Between a robot's roll reducer and its forearm goes a coupling piece, 150 a year. Its datum is the reducer's output face: 62 mm in diameter, with eight M4 threads on 46 mm. The forearm's root seats 36 mm ahead, with a 70 mm bore, four 6.6 mm holes on 113 mm, placed 18° either side of top and bottom, and a 6 mm dowel at the side on the same circle. Behind the output face the reducer's fixed body, 74 mm across from 4 mm back, and its fixed flange, 95 mm across from 11 mm back, must stay clear, and the elbow's wall stands 19 mm back; a cable tube of 19.05 mm outside diameter has to be held on the axis. The joint passes 56 N m of twist and about 70 N m of bending, amid spatter. A drilled spot on the elbow's right side, opposite the dowel, marks the joint's zero, and the piece needs one that lies in line with it there.

Everything here is round and shares one axis, so I turn it from 6061 aluminium, with both locating diameters held true to each other.

A web 14 mm thick bolts to the output with eight M4. At 56 N m each screw's share is only about 300 N, which friction carries. In front of the web a 58 mm bore leaves room for the screw heads and a straight driver. Round it, the solid rim of 126 mm takes the forearm's M6 threads, 15 mm deep, and the dowel.

Behind the web the rim runs on as a skirt of 97 mm bore. It covers the reducer's fixed flange with 1 mm to spare all round, and stops 1.5 mm short of the elbow, so little spatter finds its way in. The cable tube is glued into the web, in a bore 0.1 mm larger than the tube, and turns with the hub.

CAD program (CadQuery, mm):

```python
"""Roll hub. z runs forward along the joint's axis, x to the robot's left and y up; the reducer's output face lies at z = 89."""

import math
import cadquery as cq

PLAY = 0.03  # off the diameter of a spigot
LEAD_IN = 0.5
POINT, JIG_POINT = 140, 118  # drill points


def polar(radius, angle):
    return radius * math.cos(math.radians(angle)), radius * math.sin(math.radians(angle))


def both(size):
    return -size, size


def turned(profile):
    """A half section (r, z) revolved about z."""
    return cq.Workplane("XZ").polyline(profile).close().revolve(360, (0, 0), (0, 1))


def drilled(places, mouth, core, depth, point=POINT, above=0.2):
    """Blind holes at the workplane's points. mouth: (diameter, depth) of the wider upper part; core: the drill's diameter."""
    r, tip = core / 2, core / 2 / math.tan(math.radians(point / 2))
    upper = [(mouth[0] / 2, above), (mouth[0] / 2, -mouth[1]), (r, -mouth[1])] if mouth else [(r, above)]
    hole = turned([(0, above), *upper, (r, -depth), (0, -depth - tip)]).val()
    return places.eachpoint(lambda place: hole.moved(place), True)


ROLL_SEAT_X = 70
ROOT_R = 63  # of the forearm's flange and its hub
ROLL_OD = 95
ROLL_OUT_Z = 19
ROLL_OUTPUT = 62
ROLL_OUT_CIRCLE = 46
ROOT_X = 125
ROOT_CIRCLE = 113
ROOT_PILOT = 70
ROOT_BOLTS = [polar(ROOT_CIRCLE / 2, middle + turn) for middle in both(90) for turn in both(18)]  # over and under the forearm, where a straight driver passes it
ROOT_PIN = (ROOT_CIRCLE / 2, 0)
HUB_X, HUB_WEB, HUB_ROOM, TUBE = ROLL_SEAT_X + ROLL_OUT_Z, 14, 58, (19.05, 1)
GLUE_GAP = 0.1

BACK_Z, FRONT_Z = ROLL_SEAT_X + 1.5, ROOT_X + 4.5
PILOT_R = (ROOT_PILOT - PLAY) / 2
SEAT_R = (ROLL_OD + 2) / 2
OUTPUT_R = ROLL_OUTPUT / 2
TUBE_R = (TUBE[0] + GLUE_GAP) / 2
ROOM_R = HUB_ROOM / 2

outside = [
    (ROOT_R - LEAD_IN, BACK_Z),
    (ROOT_R, BACK_Z + LEAD_IN),
    (ROOT_R, ROOT_X - LEAD_IN),
    (ROOT_R - LEAD_IN, ROOT_X),
    (PILOT_R, ROOT_X),
    (PILOT_R, FRONT_Z - LEAD_IN),
    (PILOT_R - LEAD_IN, FRONT_Z),
]
inside = [
    (SEAT_R + LEAD_IN, BACK_Z),
    (SEAT_R, BACK_Z + LEAD_IN),
    (SEAT_R, HUB_X - 3),
    (OUTPUT_R + LEAD_IN, HUB_X - 3),
    (OUTPUT_R, HUB_X - 3 + LEAD_IN),
    (OUTPUT_R, HUB_X),
    (TUBE_R + LEAD_IN, HUB_X),
    (TUBE_R, HUB_X + LEAD_IN),
    (TUBE_R, HUB_X + HUB_WEB - LEAD_IN),
    (TUBE_R + LEAD_IN, HUB_X + HUB_WEB),
    (ROOM_R, HUB_X + HUB_WEB),
    (ROOM_R, FRONT_Z - LEAD_IN),
    (ROOM_R + LEAD_IN, FRONT_Z),
]

# M4 clearance holes through the web
hub_holes = (
    cq.Workplane("XY", origin=(0, 0, HUB_X - 0.5))
    .polarArray(ROLL_OUT_CIRCLE / 2, 0, 360, 8)
    .circle(4.5 / 2)
    .extrude(HUB_WEB + 1)
)

# M6 threads, 15 deep, and the reamed hole of the pin
root = cq.Workplane("XY", origin=(0, 0, ROOT_X))
hub_threads = drilled(root.pushPoints(ROOT_BOLTS), (6, 15), 5, 18)
hub_pin_hole = drilled(root.pushPoints([ROOT_PIN]), None, 6, 11)

# Drilled spot that lies in line with its neighbour's at the joint's zero
side = cq.Workplane(cq.Plane(origin=(-ROOT_R, 0, ROLL_SEAT_X + 8), xDir=(0, 1, 0), normal=(-1, 0, 0)))
hub_mark = drilled(side.pushPoints([(0, 0)]), None, 3, 1, point=JIG_POINT, above=2.2)

result = (
    turned(outside + inside[::-1])
    .cut(hub_holes)
    .cut(hub_threads)
    .cut(hub_pin_hole)
    .cut(hub_mark)
)
```
